In this gripper the cylinder moves and the piston stands still: it is fixed in an end cap and leads 7 bar air into an 8 H7 bore. Taking the foot's face and axis as datum, the cap's seat is 8 mm across and 1.5 deep with a flat 3.02 mm off axis; in the seat's floor, at right angles to that offset and seen looking into the seat with the flat at the bottom, an M2 screw comes through 1.9 mm to the left, reaching 3.8 mm into the piston, and a 1.3 mm air hole 1.5 mm to the right, sealed by a 1.5 × 1 mm O-ring. The moving bore's mouth travels from 1.5 to 8.5 mm above the foot, has a lead-in 0.85 mm deep, and its full width ends at 14 mm at the nearest; it may wander 0.04 mm sideways, and an 8 × 5 × 2 mm lip seal must stay in its cylindrical part. We use 4,000 a year.

The bore wanders with its slideway, so the body is turned to 7.7 mm, 0.15 mm clear all round, and only the lip seal touches. The foot is 7.98 mm, close in its seat, and a milled flat 3 mm off axis turns screw and air hole to their places.

The length of 13.5 mm stops 0.5 mm short of where the bore's full width ends. The seal groove runs from 10.1 to 12.5 mm, above the 9.35 mm where the lead-in ends at full stroke.

Air enters by a 1.6 mm hole off the axis, which cannot pass under the groove. It therefore meets a central 3 mm hole from the crown, leaving 1 mm of wall below the 5 mm groove. The O-ring has a counterbore 0.8 mm deep, for 20 per cent squeeze.

Pressure pushes the piston into its seat with 35 N, against at most 8 N under the O-ring's seat, so one M2 screw is enough. Anodised 6061-T6 suits that load.

The part in OpenSCAD (millimetres):

```openscad
// Piston. Its foot centres it in the cap's seat, and the flat clocks it so that screw and air hole meet the cap's.

$fn = 96;
eps = 0.01;

EDGE = 0.3;
BORE = 8;
LANE_Z = 6;
PITCH = [[2, 0.4], [2.5, 0.45], [3, 0.5], [4, 0.7], [5, 0.8]];
MOUTH = 0.4;  // a hole's chamfer, on the diameter
RUN_OUT = 1.6;
HSS_POINT = 118;
CARBIDE_POINT = 140;
PISTON_SCREW = [2, 10, 3.5, 1.3];  // JIS B 1111 pan head
PISTON_SCREW_Z = 4.1;
AIR_Z = 7.5;
FOOT_RING = [1.5, 1];  // bore, cord
RING_SEAT_DEPTH = 0.8;  // 20 % squeeze
FOOT_RING_ROOM = 0.2;  // on the seat's diameter: the small ring spreads outward, and keeps its bore open
FOOT_SEAT_D = FOOT_RING[0] + 2 * FOOT_RING[1] + FOOT_RING_ROOM;
PISTON_SEAT_D = 8;
PISTON_SEAT_DEPTH = 1.5;
PISTON_D = BORE - 0.3;  // only the seal touches the bore
PISTON_LENGTH = 13.5;
FOOT_FIT = 0.02;
FOOT_D = PISTON_SEAT_D - FOOT_FIT;
FOOT_LENGTH = PISTON_SEAT_DEPTH + 0.3;
FOOT_FLAT = 3;  // the flat from the axis
SEAL_GROOVE_D = 5;
SEAL_GROOVE_WIDTH = 2.4;
SEAL_Z = 11.3;
PISTON_SCREW_OFFSET = PISTON_SCREW_Z - LANE_Z;
PISTON_FEED_OFFSET = AIR_Z - LANE_Z;
PISTON_THREAD_DEPTH = 4.6;
PISTON_AIR_D = 1.6;
PISTON_AIR_DEPTH = 8.2;
CROWN_HOLE_D = 3;  // leads the air on, under the seal's groove
CROWN_HOLE_DEPTH = 6.5;

function cone_height(d, angle) = d / 2 / tan(angle / 2);
function core_d(thread) = thread - lookup(thread, PITCH);
function core_depth(thread, depth) = depth + RUN_OUT * lookup(thread, PITCH);

// A solid about Z from the corners [radius, z] of its section.
module turned(profile) {
    rotate_extrude() polygon(profile);
}

// The room of a blind hole, from z = 0 downward.
module drilled(d, depth, point = HSS_POINT) {
    turned([
        [0, eps], [0, -depth - cone_height(d, point)],
        [d / 2, -depth], [d / 2, eps]
    ]);
}

// The room of a chamfered hole whose pilot drill runs on below it.
module stepped(d, depth, pilot, pilot_depth, point, mouth, mouth_angle = 90) {
    turned([
        [0, eps], [0, -pilot_depth - cone_height(pilot, point)],
        [pilot / 2, -pilot_depth], [pilot / 2, -depth],
        [d / 2, -depth], [d / 2, -cone_height(mouth - d, mouth_angle)],
        [mouth / 2, 0], [mouth / 2, eps]
    ]);
}

module tapped(thread, depth, point = HSS_POINT) {
    stepped(thread, depth, core_d(thread), core_depth(thread, depth), point, thread + MOUTH);
}

module piston() {
    difference() {
        turned([
            [0, 0], [FOOT_D / 2 - EDGE, 0], [FOOT_D / 2, EDGE],
            [FOOT_D / 2, FOOT_LENGTH], [PISTON_D / 2, FOOT_LENGTH + EDGE],
            [PISTON_D / 2, PISTON_LENGTH - EDGE], [PISTON_D / 2 - EDGE, PISTON_LENGTH],
            [0, PISTON_LENGTH]
        ]);

        // Flat on the foot
        translate([0, -FOOT_FLAT - FOOT_D / 2, 0])
            cube([FOOT_D, FOOT_D, 2 * FOOT_LENGTH], center = true);

        // Seal groove
        translate([0, 0, SEAL_Z])
            linear_extrude(SEAL_GROOVE_WIDTH, center = true)
                difference() {
                    circle(d = BORE);
                    circle(d = SEAL_GROOVE_D);
                }

        // Crown hole
        translate([0, 0, PISTON_LENGTH])
            drilled(CROWN_HOLE_D, CROWN_HOLE_DEPTH);

        // Air feed and its ring seat
        translate([PISTON_FEED_OFFSET, 0, 0]) {
            translate([0, 0, -eps])
                cylinder(d = FOOT_SEAT_D, h = RING_SEAT_DEPTH + eps);
            rotate([180, 0, 0])
                drilled(PISTON_AIR_D, PISTON_AIR_DEPTH, CARBIDE_POINT);
        }

        // Screw thread
        translate([PISTON_SCREW_OFFSET, 0, 0])
            rotate([180, 0, 0])
                tapped(PISTON_SCREW[0], PISTON_THREAD_DEPTH, CARBIDE_POINT);
    }
}

piston();
```
